Each of the four cranks that lift a mower's deck needs a hub that joins it to its pivot pin. 1,200 a year, one design for all.

Measure inboard from the face of the pivot's bearing flange:
- 1 mm of end play must remain at the flange.
- The crank is a 10 mm steel plate, from 2 to 12 mm. Its hole can suit the hub.
- The pin is screwed in from outside after the deck is in place. It has a 25 mm journal whose shoulder stops at 13, then an M16 end to 37: 6 mm plain, 18 threaded.
- On the front pair, a cross tube of 30 x 2.5 mm begins at 34 and must run true with the pin.
- Torque between crank and tube reaches 280 N m. Crank and tube are joined for good, but the pin must come out again.

Three things meet here on one axis, so the hub is a turned piece, 39 mm long, in S355 because crank and tube are welded to it.

From outside, a 36 mm seat enters the crank's plate and stops it against the 40 mm body. At the other end a 24.7 mm spigot, 6 long, enters the tube's 25 mm bore and centres it for welding.

The pin must be held straight, which a thread can't do. So the mouth is bored to 25 for 12 mm, and the journal sits in that; the M16 thread behind only pulls the pin's shoulder home. Between them, 6 mm are opened to 17 where the pin's end is plain.

The thread runs out through the spigot, so it can be tapped right through from bar. On the rear cranks the spigot stays empty, which costs less than a second kind of hub.

CAD program (build123d, mm):

```python
"""Crank hub. Its spigot enters the cross tube; the pin is centred in its mouth, and screws into its far end.
z = 0 is the spigot's end, 40 mm inboard of the bearing flange's face, and z runs outward."""

from math import dist, hypot
from build123d import *

SEAM = 0.3  # play of the spigot in the tube's bore, before welding
PIVOT_D = 25
BOSS_IN = 372
PIVOT_BUSH = (25.2, 30, 50, 36, 2)
LINK_T = 10
CRANK_X = 363
CRANK_HUB_D = 40
CRANK_SEAT = 36
CRANK_HUB_IN = 330
CRANK_SPIGOT = 6
FLOAT = 1
CROSS_SHAFT = (30, 2.5)
STUB_SEAT = 357
STUB_SHANK = 24
STUB_THREAD = 18


def outline(*corners):
    """A face through corners (u, v), or (u, v, radius) where one is rounded."""
    face = Face(Wire.make_polygon([c[:2] for c in corners]))
    for u, v, radius in (c for c in corners if len(c) == 3):
        face = face.fillet_2d(radius, [min(face.vertices(), key=lambda p: hypot(p.X - u, p.Y - v))])
    return face if face.normal_at().Z > 0 else -face


def stepped(*steps, bore=(), edge=0.5):
    """The half section of a turned piece on Plane.XZ: steps and bores are (diameter, length) from z = 0 up; every outer corner is chamfered."""
    def stair(rows):
        ends = [sum(length for _, length in rows[:k]) for k in range(len(rows) + 1)]
        return [(d / 2, z) for k, (d, _) in enumerate(rows) for z in ends[k:k + 2]]
    ring = stair(steps) + stair(bore or [(0, sum(length for _, length in steps))])[::-1]
    corners = []
    for a, b, c in zip(ring[-1:] + ring, ring, ring[1:] + ring[:1]):
        outer = (b[0] - a[0]) * (c[1] - b[1]) - (b[1] - a[1]) * (c[0] - b[0]) > 0
        if outer and b[0] and min(dist(a, b), dist(b, c)) > 2 * edge:
            corners += [tuple(p + (q - p) * edge / dist(b, to) for p, q in zip(b, to)) for to in (a, c)]
        else:
            corners.append(b)
    return Plane.XZ * outline(*corners)


shoulder, length, seat = CRANK_X - LINK_T / 2 - CRANK_HUB_IN, BOSS_IN - PIVOT_BUSH[4] - FLOAT - CRANK_HUB_IN, STUB_SEAT - CRANK_HUB_IN
relief = STUB_SHANK - STUB_THREAD
with BuildPart() as boss:
    revolve(stepped((CROSS_SHAFT[0] - 2 * CROSS_SHAFT[1] - SEAM, CRANK_SPIGOT), (CRANK_HUB_D, shoulder - CRANK_SPIGOT), (CRANK_SEAT, length - shoulder),
                    bore=[(16, seat - relief), (17, relief), (PIVOT_D, length - seat)]), Axis.Z)  # M16

result = boss.part
```
